- A side grip by which a walking operator, often in gloves, steers and pulls a 380 kg vehicle.
- It stands on the flat side of a steel tiller head. The flat is 35 deep, 4 thick and about 390 long.
- Datum: the lower end of that flat. A push button for the thumb sits at 369; its bezel begins at 354.
- Load: 300 N by one hand, in any direction.
- One on each side of the head, so 300 a year. The same part should fit both sides.
- No sharp or open ends.

A closed loop has no free end to catch clothing. It is bent from one 22 × 2 tube in S235, a comfortable grip, and both ends are welded to the flat.

The legs stand 205 apart, at 120 and 325, so the loop ends 18 mm before the button's bezel and leaves the button free. The grip's axis lies 76 off the flat, which leaves 65 mm for gloved knuckles. Between the two 40 mm bends remains a straight grip of 125.

If one leg took the full 300 N along the head, it would see 300 × 76 / 577 mm³ = 40 MPa at its weld. The 2 mm wall is therefore there for bending and welding, not for strength. Both bends share one radius and one plane, and the loop is symmetrical, so one part serves left and right.

The model, in CadQuery:

```python
"""Handle."""

import cadquery as cq

HANDLE_D = 22
HANDLE_WALL = 2
HANDLE_R = 40
HANDLE_LEG = 36
HANDLE_SPAN = (120, 325)

(x0, x1), y = HANDLE_SPAN, HANDLE_LEG + HANDLE_R
path = (
    cq.Workplane("XY")
    .moveTo(x0, 0)
    .lineTo(x0, HANDLE_LEG)
    .tangentArcPoint((x0 + HANDLE_R, y), relative=False)
    .lineTo(x1 - HANDLE_R, y)
    .tangentArcPoint((x1, HANDLE_LEG), relative=False)
    .lineTo(x1, 0)
)

result = (
    cq.Workplane("ZX", origin=(x0, 0, 0))
    .circle(HANDLE_D / 2)
    .circle(HANDLE_D / 2 - HANDLE_WALL)
    .sweep(path)
)
```
